On a robot's moving carriage, a 136 x 104 mm circuit board sits 10 mm above a steel plate and must be kept from oil drips, knocks and loose hoses. Measured from the board's centre, two posts 50 mm high with M4 threads stand 61 mm to the front and to the rear, a gearbox flank is 99 mm to the left, and the plate ends 86 mm to the right and 98 mm to the rear. Six cables come from the front through three M16 glands, 19 mm across flats, to connectors near the board's front edge; 60 covers are needed a year.

A lid with four sides does the job, and it can come from one blank: a cross, laser cut from 1.5 mm DC01, with its sides bent down. The corners stay open by about 2 mm, so nothing has to be welded, and drips on the top still run down outside.

It is 156 x 144 outside. That leaves 8.5 beside the board, and 18.5 in front of and behind it, where the posts stand and the gland nuts turn. The top rests on the posts, so the height is 51.5 and the sides reach down to the plate. Two 4.5 mm holes take the screws.

The three gland holes, 16.4 in diameter, are in the front side at 26 above the plate. A nut's corners then end 15 above the plate, over the board's face. Paint keeps off rust.

CAD program (CadQuery, mm):

```python
"""Board hood."""

import cadquery as cq

M4_HOLE = 4.5
HOOD_POST_H = 50
HOOD_T, HOOD_R, HOOD_POSTS = 1.5, 1.5, 122
HOOD, GLAND_D, HOOD_GLANDS = (156, 144, HOOD_POST_H + HOOD_T), 16, [(x, 26) for x in (-45, -15, 45)]

(length, width, height), t, r = HOOD, HOOD_T, HOOD_R


def arch(plane, w, span):
    """A bent sheet, w wide over its outer faces and span long."""
    bend = w / 2 - r - t
    return (
        cq.Workplane(plane)
        .moveTo(-w / 2, 0)
        .lineTo(-w / 2, height - r - t)
        .tangentArcPoint((-bend, height), relative=False)
        .lineTo(bend, height)
        .tangentArcPoint((w / 2, height - r - t), relative=False)
        .lineTo(w / 2, 0)
        .lineTo(w / 2 - t, 0)
        .lineTo(w / 2 - t, height - r - t)
        .tangentArcPoint((bend, height - t), relative=False)
        .lineTo(-bend, height - t)
        .tangentArcPoint((t - w / 2, height - r - t), relative=False)
        .lineTo(t - w / 2, 0)
        .close()
        .extrude(span / 2, both=True)
    )


hood = arch("YZ", width, length - 2 * (r + t)).union(arch("XZ", length, width - 2 * (r + t)))

post_holes = (
    cq.Workplane("XY", origin=(0, 0, height))
    .rarray(1, HOOD_POSTS, 1, 2)
    .circle(M4_HOLE / 2)
    .extrude(-t)
)
gland_holes = (
    cq.Workplane("XZ", origin=(0, -width / 2, 0))
    .pushPoints(HOOD_GLANDS)
    .circle((GLAND_D + 0.4) / 2)
    .extrude(-t)
)

result = hood.cut(post_holes).cut(gland_holes)
```
